On each side of a caster wheel, something must fill the space between the wheel's bearing and the fork, so that the bearing's inner ring is clamped. The fork's inner faces stand 108 mm apart, the bearings' outer faces 76 mm apart and central between them, and a 12 mm axle runs through both bearings. The axle is 108 mm long too, and a screw through each side of the fork goes into its end. The bearing is a sealed 12 x 28 x 8 mm type whose inner ring is about 17 mm across; its seal and outer ring turn and must stay free. Tightening the axle's screws may press with as much as 10 kN. It sits open to mud and water, and we need 48 a year.

Half the difference of the two widths sets the length: (108 - 76) / 2 = 16 mm. With an axle of 108 mm, that doesn't surely clamp the ring: the axle ends flush with the spacer, and a bearing's inner ring may be up to 0.12 mm narrower than 8 mm, so the fork can meet the axle's end first and leave the spacer loose. I therefore ask the axle's designer to shorten it by 0.5 mm at each end, to 107 mm. Even with the narrowest ring, the fork then stays 0.5 - 0.12 = 0.38 mm clear of the axle's end, and presses on the spacer alone. The spacer stays at 16 mm, and mustn't be fitted with the longer axle. A plain ring does the job, so I make it from bright stainless bar: drilled, parted off and faced to length. Stainless steel 303 turns well, and needs no coating that the clamped faces would wear through.

The bore is 12.2 mm, which slides over the axle. The outside is 16 mm, just under the 17 mm of the inner ring, so the spacer can't touch the seal. That leaves a wall of 1.9 mm and an area of 84 mm². At 10 kN the pressure is 119 MPa, which the steel bears without yielding.

The edges get no chamfers, only tumbling against burrs. On so thin a wall, chamfers would take away much of the bearing face.

The part in OpenSCAD (millimetres):

```openscad
// Caster spacer.

$fn = 96;

CASTER_WIDTH = 89;
FORK_ROOM = 9.5;  // beside the tyre, for run-out and mud
CROWN = [CASTER_WIDTH + 2 * FORK_ROOM, 30, 48];
CASTER_BEARING = [12, 28, 8];
CASTER_COLLAR = 16;  // the axle's shoulders and two spacers clamp the inner rings between the cheeks
CASTER_HUB = 76;

CASTER_SPACER = (CROWN[0] - CASTER_HUB) / 2;
CASTER_SPACER_BORE = CASTER_BEARING[0] + 0.2;

module spacer() {
    linear_extrude(CASTER_SPACER)
        difference() {
            circle(d = CASTER_COLLAR);
            circle(d = CASTER_SPACER_BORE);
        }
}

spacer();
```
